We need the upper blade of a pair of one-hand sheet metal snips, 50,000 a year. The datum is the centre bolt's axis and the plane where the blades shear.

- Bolt: 8.46 mm ground shank, with an 11 mm hexagon head 6 mm above the shear plane.
- Tail pivot: 6 mm pin, 54 mm behind the bolt and 12.5 mm to the left, in a handle channel 12 mm wide centred on the shear plane.
- Opening stop: the channel's back begins 3.6 mm ahead of that pin, 8.7 to 10.2 mm outboard. Stop it after it turns 6.5 degrees on the tail.
- Closing stop: the other blade's lug, 0.63 mm right of the centre line and up to 65 mm behind. Meet it 1.1 degrees past shut.
- Keep clear of the handles' hinge, 7.2 mm in radius, 24 mm behind.

The jaws open 15 degrees and cut 1.2 mm steel, from 26 to 58 mm ahead. The offcut must pass over this jaw. The pin pulls with up to 1.7 kN, in rain and grit.

One piece has to be a cutting edge, a bearing and a lever, so I forge it in 42CrMo4 and harden it to about 56 HRC. The inner face, bore and land are ground afterwards, because hardening moves them.

The jaw is narrow. A 3 mm land at 75 degrees backs the edge, and a 36 degree bevel behind it lets the offcut curl away. The jaw thickens to about 8 mm near its root and thins to 3 mm at the tip. A hollow behind the edge leaves only a narrow band along it rubbing.

The handle pulls in the shear plane, so the 6 mm tail is cranked down by 3 mm to lie centred on it. Its eye is 11.6 mm wide and fills the channel with 0.2 mm a side. At the tail's weakest section, 1.7 kN × 35 mm / 160 mm³ is about 370 MPa, which this steel carries easily.

The shoulder and lug that form the stops are milled, since a forged face with 5 degrees of draft would be too rough a stop.

The model, in CadQuery:

```python
"""Front blade."""

import math
import cadquery as cq

TAIL_X, TAIL_Y = 54, 12.5  # pivots between tails and handles
EYE_HOLE = 6.1
BORE_D = 8.5
SHEET = 1.5
INNER_W, SIDE_PLAY = 8.6, 0.2  # inside of the inner channel, and the play beside what nests
OUTER_W = INNER_W + 2 * (SHEET + SIDE_PLAY)
BLADE_T, DRAFT, EDGE_R = 6, 5, 1
SINK_D = 8.9
CRANK, CRANK_FROM, CRANK_TO, CRANK_TURN = BLADE_T / 2, 22, 29, 24  # brings the tail into the middle plane
CRANK_COS, CRANK_SIN = math.cos(math.radians(CRANK_TURN)), math.sin(math.radians(CRANK_TURN))
CRANK_PLANE = cq.Plane((0, 0, 0), (CRANK_COS, -CRANK_SIN, 0), (-CRANK_SIN, -CRANK_COS, 0))
SHOULDER_X, SHOULDER_Y, SHOULDER_R = 49.25, 25.3, 2  # meets the handle's back when open
EYE_R, LUG_Y = 7, 0.63  # the tail's eye, and the lug that meets its twin at the end of the cut
STOP_STOCK, CUTTER_D, NOTCH_Y = 1.6, 4.76, 18.2  # shoulder and lug are milled true to the holes
FLANK_END = (16, -30.5)
LAND_H, LAND_ANGLE = 3, 75  # the ground land; each jaw has a flatter ground bevel behind it
RELIEF_ANGLE = 8  # the inner face falls away behind the edge
TAIL = [(-11, -7.3, 3), (2, -17.1, 35), (23, -SHOULDER_Y, 85), (SHOULDER_X + STOP_STOCK, -SHOULDER_Y, 2), (SHOULDER_X + STOP_STOCK, -18.5, 1.5),
        (59, -18.5, 6), (65.5, STOP_STOCK - LUG_Y, 2), (59, STOP_STOCK - LUG_Y, 2), (56, -8, 3), (42, -11.4, 20), (15, -8.8, 9)]
FRONT_JAW = dict(
    back=[(10.8, 16.2, 11.5), (-36, 6, 60), (-61, -16.5, 2), (-20, -17, 0)],
    edge=[(-62, -14.5, 0), (-41, -12.8, 125)], throat=(-14, -4), bevel=36,
    thick=BLADE_T, top=[(-11.5, BLADE_T, 4), (-27, 9.2, 40), (-62, 2.2, 0)],
    relief=(-45, 30, 38),  # centre and radius of the hollow in the inner face
    eye=OUTER_W / 2 - SIDE_PLAY)


def tan(angle):
    return math.tan(math.radians(angle))


def outline(corners, plane="XY", origin=(0, 0, 0), inset=0):
    """A closed wire from corners (x, y, radius); inset moves a counterclockwise one inward."""
    points = [cq.Vector(x, y) for x, y, _ in corners]
    wire = cq.Workplane(plane, origin=origin)
    for i, (_, _, r) in enumerate(corners):
        p = points[i]
        u = (p - points[i - 1]).normalized()
        v = (points[(i + 1) % len(points)] - p).normalized()
        p = p + cq.Vector(-u.y - v.y, u.x + v.x) * (inset / (1 + u.dot(v)))
        if r:
            r -= math.copysign(inset, u.cross(v).z)
        half = u.getAngle(v) / 2
        start = p - u * (r * math.tan(half))
        wire = wire.lineTo(start.x, start.y) if i else wire.moveTo(start.x, start.y)
        if r:
            mid = p + (v - u).normalized() * (r / math.cos(half) - r)
            end = p + v * (r * math.tan(half))
            wire = wire.threePointArc((mid.x, mid.y), (end.x, end.y))
    return wire.close()


def blade_blank(jaw):
    """A blade's outline with its draft, its outer face and its rounded rim."""
    thick = jaw["thick"]
    height = thick + 2 * CRANK
    side = [(70, -10, 0), (70, thick, 0), *jaw["top"], (-62, -10, 0)]
    brow = CRANK_TO - (CRANK_TO - CRANK_FROM) * (thick - CRANK) / CRANK
    step = [(brow - 2, thick, 0), (brow, thick, 4), (CRANK_TO, CRANK, 4), (90, CRANK, 0), (90, 20, 0)]
    bottom = outline(jaw["back"] + TAIL, origin=(0, 0, -CRANK))
    top = outline(jaw["back"] + TAIL, origin=(0, 0, height - CRANK), inset=height * tan(DRAFT))
    blank = (
        cq.Workplane(obj=cq.Solid.makeLoft([bottom.val(), top.val()], True))
        .intersect(outline(side, "XZ").extrude(40, both=True))
        .cut(outline(step, CRANK_PLANE).extrude(60, both=True))
    )
    top_edges = blank.faces().filter(lambda face: face.normalAt().z > 0.5).edges().vals()
    upright = blank.faces().filter(lambda face: abs(face.normalAt().z) < 0.1)
    rim = upright.edges().filter(lambda edge: any(edge.isSame(other) for other in top_edges))
    return blank.newObject(rim.vals()).fillet(EDGE_R)


def under_blade():
    """All that lies under the inner face and under the cranked tail."""
    side = [(-150, 0, 0), (CRANK_FROM, 0, 4), (CRANK_TO, -CRANK, 4), (150, -CRANK, 0), (150, -40, 0), (-150, -40, 0)]
    return outline(side, CRANK_PLANE).extrude(150, both=True)


def hollow(jaw):
    """What is sunk into the inner face: the relief behind the edge."""
    x, y, r = jaw["relief"]
    return cq.Workplane(obj=cq.Solid.makeCone(
        r + 2 / tan(RELIEF_ANGLE), r / 2, 2 + r / 2 * tan(RELIEF_ANGLE), pnt=cq.Vector(x, y, -2)))


def inward(jaw):
    """Square to the cutting edge's chord, into the metal."""
    (x0, y0, _), (x1, y1) = jaw["edge"][0], jaw["throat"]
    return cq.Vector(y0 - y1, x1 - x0).normalized()


def mouth(jaw):
    """The room before the cutting edge: a steep land, then the bevel."""
    land, bevel = inward(jaw) * (LAND_H / tan(LAND_ANGLE)), inward(jaw) * (2 * LAND_H / tan(jaw["bevel"]))
    sections = []
    for z, shift, throat_r in ((-LAND_H, land * -1, 1.5), (LAND_H, land, 1.5), (3 * LAND_H, land + bevel, 8)):
        corners = [*jaw["edge"], (*jaw["throat"], throat_r), (*FLANK_END, 0), (-62, -40, 0)]
        sections.append(outline(corners, origin=(shift.x, shift.y, z)).val())
    return cq.Workplane(obj=cq.Solid.makeLoft(sections, True))


def eye(half):
    """The boss at the end of a tail, which fills the handle's channel."""
    upper = cq.Solid.makeCone(
        EYE_R, EYE_R - (half + CRANK) * tan(DRAFT), half + CRANK, pnt=cq.Vector(TAIL_X, -TAIL_Y, -CRANK))
    lower = cq.Solid.makeCone(
        EYE_R - (half - CRANK) * tan(DRAFT), EYE_R, half - CRANK, pnt=cq.Vector(TAIL_X, -TAIL_Y, -half))
    return cq.Workplane(obj=upper).union(cq.Workplane(obj=lower))


def stop_cuts():
    """What the mill takes off the tail, at the shoulder and at the lug."""
    x, y, r = SHOULDER_X, -SHOULDER_Y - 0.1, CUTTER_D / 2 - 0.03
    shoulder = [(x - 5, y, 0), (x, y, SHOULDER_R), (x, -NOTCH_Y, r), (x + CUTTER_D, -NOTCH_Y, r), (x + CUTTER_D, y - 5, 0), (x - 5, y - 5, 0)]
    top = (0, 0, CRANK + 0.5)
    lug = cq.Workplane("XY", origin=top).moveTo(TAIL_X, -LUG_Y).rect(15, 5, centered=False).extrude(-2 * BLADE_T)
    return outline(shoulder, origin=top).extrude(-2 * BLADE_T).union(lug)


jaw = FRONT_JAW

result = (
    blade_blank(jaw)
    .cut(under_blade())
    .cut(hollow(jaw))
    .cut(mouth(jaw))
    .union(eye(jaw["eye"]))
    .cut(stop_cuts())
    .cut(cq.Workplane("XY").circle(BORE_D / 2).extrude(2 * BLADE_T, both=True))  # the bore goes through the front blade
    .cut(cq.Workplane(obj=cq.Solid.makeCone(SINK_D / 2, 0, SINK_D / 2)))
    .cut(cq.Workplane("XY").center(TAIL_X, -TAIL_Y).circle(EYE_HOLE / 2).extrude(2 * BLADE_T, both=True))
)
```
